Players pull and push this knob to choose how often a metronome's bell rings.

It goes on the end of a flat steel bar, 5 × 1.5 mm. A tang 5 mm long stands out from the bar's end, with its edges threaded M3 except for a neck over the first millimetre. The shoulders beside the tang are the stop and the datum.

The bar moves 10 mm in and out. Fully in, its shoulders stand 0.8 mm outside the bottom of an oval recess in the case, 13 mm wide and 18 mm high. That surface is not square to the bar: it leans by about 9°. The knob must not touch it.

A shift takes about 3 N, with two fingers. The knob is handled daily and should look good beside a plated key. We need 100,000 a year.

Brass turns quickly and takes chrome well, so the knob is made on an automatic lathe from C360 bar and plated. At 10.5 mm across and 10.5 mm long it suits two fingers and clears the 13 mm recess.

The inner end is the critical one. A full flat face of 5.25 mm radius would touch the leaning surface, which rises 5.25 × tan 9° = 0.83 mm over it, with only 0.8 mm free. So the end is coned by 2.4 mm, to a face of 2.85 mm radius. There the surface rises 0.45 mm. That face still covers the bar's 5 mm shoulders, and the cone gives fingertips something to pull on.

The M3 thread is 6 mm deep for the 5 mm tang, so the face seats on the shoulders before the tang bottoms. The outer end is a 3 mm dome.

CAD program (OpenSCAD, mm):

```openscad
// Knob.

$fn = 96;

TANG_W = 3;
KNOB_D = 10.5;
KNOB_L = 10.5;

KNOB_DOME = 3;
KNOB_EDGE = 2.4;
KNOB_DEPTH = 6;

eps = 0.01;

module domed(d, length, dome, edge) {
    radius = (d * d / 4 + dome * dome) / (2 * dome);
    angle = asin(d / 2 / radius);
    steps = 24;
    rotate_extrude()
        polygon(concat(
            [[0, 0], [d / 2 - edge, 0], [d / 2, edge]],
            [for (i = [steps:-1:0])
                let (a = angle * i / steps)
                [radius * sin(a), length - radius + radius * cos(a)]]
        ));
}

module drilled(d, depth) {
    rotate_extrude()
        polygon([[0, -eps], [d / 2, -eps], [d / 2, depth], [0, depth + 0.3 * d]]);
}

difference() {
    domed(KNOB_D, KNOB_L, KNOB_DOME, KNOB_EDGE);
    drilled(2.5, KNOB_DEPTH + 1.5); // M3
    translate([0, 0, -eps])
        cylinder(d = TANG_W, h = KNOB_DEPTH + eps);
}
```
